Behind each wheel opening in a robot's shell, something must keep dirt and loose cables away from the turning wheel.

- Opening in the side plate: 107 mm radius, centred 115 mm above the floor, with straight sides down to 35 mm. The part meets the plate's inner face round this edge.
- Wheel: 203 mm in diameter, axle 101.5 mm above the floor. It reaches 104.5 mm inward from that face. Rear wheels rock up to 2° each way about the robot's middle line, at axle height and 288 mm inward from that face. The middle of the wheel moves 8 mm up and down, the outer edge of its tread 9 mm, and the top of a raised wheel leans 3.4 mm inward.
- The drive's mounting plate begins 118 mm inward. The shell is lowered over it, so the inner end must stay open.
- A sensor cup hangs over some wheels, its underside 235 mm above the floor.
- Indoors, wet wiping.
- 240 a year.

The part only has to continue the opening inward, so it is a strip rolled to a U. There is no back wall, because the drive passes through there when the shell comes down.

I use 3 mm 5052 aluminium, which rolls easily and welds to the side plate. The inside radius is 107 mm, the same as the opening, so the inner surfaces run on without a step that would catch dirt. Two straight legs of 80 mm bring it down to the shell's lower edge. The flat strip is π × 108.5 + 2 × 80 = 501 mm long.

The depth is 108 mm. That covers the wheel's full width with 3.5 mm over and stops 10 mm short of the drive's plate. A raised rear wheel leans in by 3.4 mm, about level with the well's inner end, which is open and leaves it nothing to touch.

On top the wheel has 19 mm of room, or just under 10 mm at the tread's outer edge when a rear wheel rises. The outside of the crown is 225 mm up, 10 mm below the sensor cup.

The model, in CadQuery:

```python
"""Wheel well. The origin is the centre of the arch, 115 mm above the floor, at the open inner end; y points up, z outward to the side plate."""

import cadquery as cq

SKIRT_Z = 35
WELL_T = 3
WELL_DEPTH = 108
ARCH_R = 107
ARCH_Z = 115

leg = ARCH_Z - SKIRT_Z
outer_r = ARCH_R + WELL_T

well = (
    cq.Workplane("XY")
    .moveTo(-outer_r, -leg)
    .lineTo(-outer_r, 0)
    .threePointArc((0, outer_r), (outer_r, 0))
    .lineTo(outer_r, -leg)
    .lineTo(ARCH_R, -leg)
    .lineTo(ARCH_R, 0)
    .threePointArc((0, ARCH_R), (-ARCH_R, 0))
    .lineTo(-ARCH_R, -leg)
    .close()
    .extrude(WELL_DEPTH)
)

result = well
```
